A hot ceramic resistor tube stands on a panel by one of these at each end. The foot carries the tube, centres it and earths the metalwork. Datum: the tube's axis, and the plane where the foot meets a 0.5 mm insulating ring (28 mm outside, 19.6 inside) that lies on the tube's end.

- Tube: 28 mm outside, 18 mm bore with a 0.4 mm chamfer. Keep it within 0.5 mm of centre.
- A 5 mm rod on the axis pulls the foot inward with 500 N through a 10 mm washer. Nuts follow it outward.
- Flat earthed panel, 30 mm below the axis.
- M5 panel bolt with a 10 mm washer, anywhere from 8.6 to 12.4 mm outward of the datum plane. The foot must be able to slide as the tube grows.
- Room outward: 28 mm.
- A live lug passes 6.5 mm inboard of the plane, from 19 mm above the axis; keep 5.5 mm clear.
- Sideways tilting moment at the panel: 860 N mm.
- 40,000 a year.

One sheet-metal angle can do all of this. It is 1.2 mm DC01, blanked with its slot, then bent and dished in one stroke that ends by piercing the 5.5 mm rod hole. Zinc plating follows.

The upright is 28 mm wide with a round top matching the tube, which keeps it below the lug. A dish 3 mm deep enters the bore. Its 45° wall runs parallel to the bore's chamfer with 0.4 mm of play a side. The root is only 0.6 mm in radius, so the insulating ring lies flat. The dish floor is flat over 10 mm for the washer.

The base points outward for 17 mm, where the bolt is. A 6.5 mm slot, open at the end, takes the bolt's spread and lets the foot slide. A small dart stiffens the bend and stays clear of the bolt's washer.

Tilting presses one edge of the base with 860 / 14 = 61 N. At the washer's edge, 9 mm in, that gives about 135 MPa, close to DC01's least yield of 140, so it needs a test.

CAD program (CadQuery, mm):

```python
"""Foot. The origin is where the tube's axis meets the datum plane; z points outward and x down to the panel."""

import cadquery as cq
from math import sqrt

AXIS_H = 30  # above the panel
TUBE_D = 28
TUBE_R = TUBE_D / 2
FOOT_T, FOOT_W, FOOT_L = 1.2, 28, 17
FOOT_BEND_R, FOOT_CORNER_R = 1, 0.8
SLOT_W, SLOT_L = 6.5, 13.4  # for an ISO 4017 M5 bolt and washer, turned from the side by an open spanner
DART_H, DART_L = 5, 2.3  # a V of 90 degrees that stiffens the bend
DISH_D, DISH_H, DISH_R = 19, 3, 2 * FOOT_T  # 45 degree cone that centres the tube
DISH_ROOT_R = FOOT_T / 2  # coined small, so that the insulating ring slides home and lies flat
ROD_HOLE = 5.5  # ISO 273 clearance for M5


def foot_form(depth):
    """All that lies in the angle of the foot, from `depth` under its outer face: bend, dish and dart."""
    size = 2 * AXIS_H
    shift = depth * (sqrt(2) - 1)
    heel, toe = cq.Vector(AXIS_H - DART_H, 0, 0), cq.Vector(AXIS_H, 0, DART_L)
    form = (
        cq.Workplane("XY")
        .box(size, size, size, centered=(False, True, False))
        .translate((AXIS_H - depth - size, 0, depth))
        .edges("|Y and >X and <Z")
        .fillet(FOOT_BEND_R + FOOT_T - depth)
    )

    rim = DISH_D / 2 - shift
    dish = (
        cq.Sketch()
        .polygon([
            (0, depth - DISH_H),
            (rim - DISH_H, depth - DISH_H),
            (rim, depth),
            (TUBE_R, depth),
            (TUBE_R, size / 2),
            (0, size / 2),
            (0, depth - DISH_H),
        ])
        .vertices(cq.selectors.NearestToPointSelector((rim, depth, 0)))
        .fillet(DISH_ROOT_R + depth)
        .reset()
        .vertices(cq.selectors.NearestToPointSelector((rim - DISH_H, depth - DISH_H, 0)))
        .fillet(DISH_R + FOOT_T - depth)
        .reset()
    )
    form = form.union(cq.Workplane("XZ").placeSketch(dish).revolve(360, (0, 0, 0), (0, 1, 0)))

    crest = FOOT_BEND_R * (sqrt(2) - 1) + depth * sqrt(2)
    dart = (
        cq.Sketch()
        .polygon([(0, crest), (-DART_H, crest - DART_H), (DART_H, crest - DART_H), (0, crest)])
        .vertices(">Y")
        .fillet(FOOT_BEND_R + depth)
        .reset()
    )
    dart_plane = cq.Plane(origin=heel, xDir=(0, 1, 0), normal=toe - heel)
    return form.cut(cq.Workplane(dart_plane).placeSketch(dart).extrude(2 * DART_H, both=True))


outside, inside = foot_form(0), foot_form(FOOT_T)
foot = (
    cq.Workplane("XY", origin=(0, 0, -DISH_H))
    .moveTo(0, -FOOT_W / 2)
    .lineTo(AXIS_H, -FOOT_W / 2)
    .lineTo(AXIS_H, FOOT_W / 2)
    .lineTo(0, FOOT_W / 2)
    .threePointArc((-FOOT_W / 2, 0), (0, -FOOT_W / 2))
    .close()
    .extrude(DISH_H + FOOT_L)
    .intersect(outside)
    .cut(inside)
)
slot = cq.Workplane("YZ").center(0, FOOT_L).slot2D(2 * SLOT_L, SLOT_W, 90).extrude(AXIS_H)
foot = foot.cut(slot).edges("|X and >Z").fillet(FOOT_CORNER_R)
foot = foot.cut(cq.Workplane("XY").circle(ROD_HOLE / 2).extrude(2 * DISH_H, both=True))

result = foot
```
